- Clamps the outer rings of the two bearings that hold a placement head's lift screw. Datum: the screw's axis, on the bracket's face.
- The upper bearing, 17 mm outside, stands 0.6 mm proud of that face. Its outer ring's end face begins at 13.5 mm diameter; everything inside that turns, including a 9.5 mm spacer.
- Bracket threads: four M3 at (±10.8, ±10), tightened to 0.25 N m.
- Peak thrust against the retainer: 190 N, reversing at every stroke.
- Room: a turning pulley of 18 mm diameter starts 6.9 mm above the bearing. Servo screw heads come within 14 mm of the axis on the +y side; a neighbouring plate lies 17 mm away on the −y side.
- 800 a year, indoors.

The plate has to press on the outer ring alone, so its bore is 14 mm: just outside the turning parts, with 1.5 mm of bearing ring under it all round.

Four M3 screws at 0.25 N m pull with about 420 N each, 1,670 N together, well above the 190 N thrust. Because the bearing stands proud, the plate bridges a gap and bends. Across the bore 12.4 mm of width is left. Half the clamp force on a 5.9 mm lever gives about 260 MPa at 3 mm thickness, under the 355 MPa yield of S355. A 2 mm plate would reach nearly 600 MPa.

The outline is 28 × 26.4 mm, 3.2 mm beyond the hole centres, and so stays short of the servo's screws. A flat plate with five holes is a plain laser job, tumbled to take off the burrs and then blackened.

The model, in CadQuery:

```python
"""Screw retainer.

The screw's axis is at x = 0, y = 62. z = 0 is the face toward the pulley, z = 3 the face that lies on the bearing, 0.6 mm off the bracket.
"""

import cadquery as cq

SCREW_Z = 62
CLEAR_M3 = 3.4
SCREW_LIP_D = 14
RETAINER_T = 3
RETAINER_X = 10.8
RETAINER_RIM = 3.2
SCREW_RETAINER_HOLES = [(s * RETAINER_X, SCREW_Z + t * 10) for s in (-1, 1) for t in (-1, 1)]

(x0, z0), (x1, z1) = SCREW_RETAINER_HOLES[0], SCREW_RETAINER_HOLES[-1]

result = (
    cq.Workplane("XY")
    .center(0, SCREW_Z)
    .rect(x1 - x0 + 2 * RETAINER_RIM, z1 - z0 + 2 * RETAINER_RIM)
    .extrude(RETAINER_T)
    .edges("|Z")
    .fillet(3)
    .faces(">Z")
    .workplane(origin=(0, 0, RETAINER_T))
    .pushPoints(SCREW_RETAINER_HOLES)
    .hole(CLEAR_M3)
    .pushPoints([(0, SCREW_Z)])
    .hole(SCREW_LIP_D)
)
```
